- Upper arm of a fork that holds a vertical elbow pin. Datum: pin axis.
- Welded at its root to an end plate 250 mm behind the axis, which offers 124 mm between its box's walls.
- The pin's upper seat is 41.96 mm across and needs a close sliding fit. It must line up with a second seat 87 mm below.
- Under the lug, 1 mm away, lies a friction washer 88 mm across. Two pins with spring stacks, 10 mm across, press on it 35 mm either side of the axis, square to the link. They drop in from above, and their force is set from there.
- Two sheave cheeks are welded on top.
- The arm's body swings outside a 180 mm radius, to within 17 degrees of the link's centreline.
- Load: 10.9 kN in the plane of the lug, in any direction.
- 60 a year.

The worst pull is sideways, with the arm folded square: 10.9 kN x 250 mm = 2.7 kN m at the root. A 15 mm plate, 110 mm wide there, has 15 x 110² / 6 = 30,250 mm³, so it sees 90 MPa before anything helps it. S355 plate suits that and welds well.

From the root the sides run straight to a 48 mm radius round the pin. Two M12 threads stand at 35 mm. M12 is the smallest coarse thread whose core passes the 10 mm pins and springs, and its set screws adjust them. About 8 mm of steel remains between each thread and the bore, and 7 mm outside it.

The profile is laser-cut. The 42 mm bore is finished only after the fork is welded, in the same clamping as the seat below, because weld shrinkage would otherwise put the two out of line.

CAD program (CadQuery, mm):

```python
"""Upper lug."""

import math
import cadquery as cq

LINK_L = 2200
NOSE_END = 1940
END_T = 10
LUG_X = NOSE_END + END_T
LUG_T = 15
LUG_W = 110
LUG_R = 48
DRAG_AT = 35
PIN_HEAD_D = 42


def sin(degrees):
    return math.sin(math.radians(degrees))


def cos(degrees):
    return math.cos(math.radians(degrees))


def polar(radius, degrees):
    return radius * cos(degrees), radius * sin(degrees)


def tangent(point, centre, radius, side):
    """Where a line from point touches the circle; side 1 passes it on the left."""
    dx, dy = point[0] - centre[0], point[1] - centre[1]
    x, y = polar(radius, math.degrees(math.atan2(dy, dx) - side * math.acos(radius / math.hypot(dx, dy))))
    return centre[0] + x, centre[1] + y


def make_lower_lug():
    root = [(LUG_X - LINK_L, s * LUG_W / 2) for s in (1, -1)]
    return (
        cq.Workplane("XY")
        .moveTo(*root[0])
        .lineTo(*root[1])
        .lineTo(*tangent(root[1], (0, 0), LUG_R, -1))
        .threePointArc((LUG_R, 0), tangent(root[0], (0, 0), LUG_R, 1))
        .close()
        .extrude(LUG_T)
        .faces(">Z")
        .workplane(origin=(0, 0, LUG_T))
        .hole(PIN_HEAD_D)  # H7
    )


result = (
    make_lower_lug()
    .faces(">Z")
    .workplane(origin=(0, 0, LUG_T))
    .pushPoints([(0, s * DRAG_AT) for s in (1, -1)])
    .hole(12)
)
```
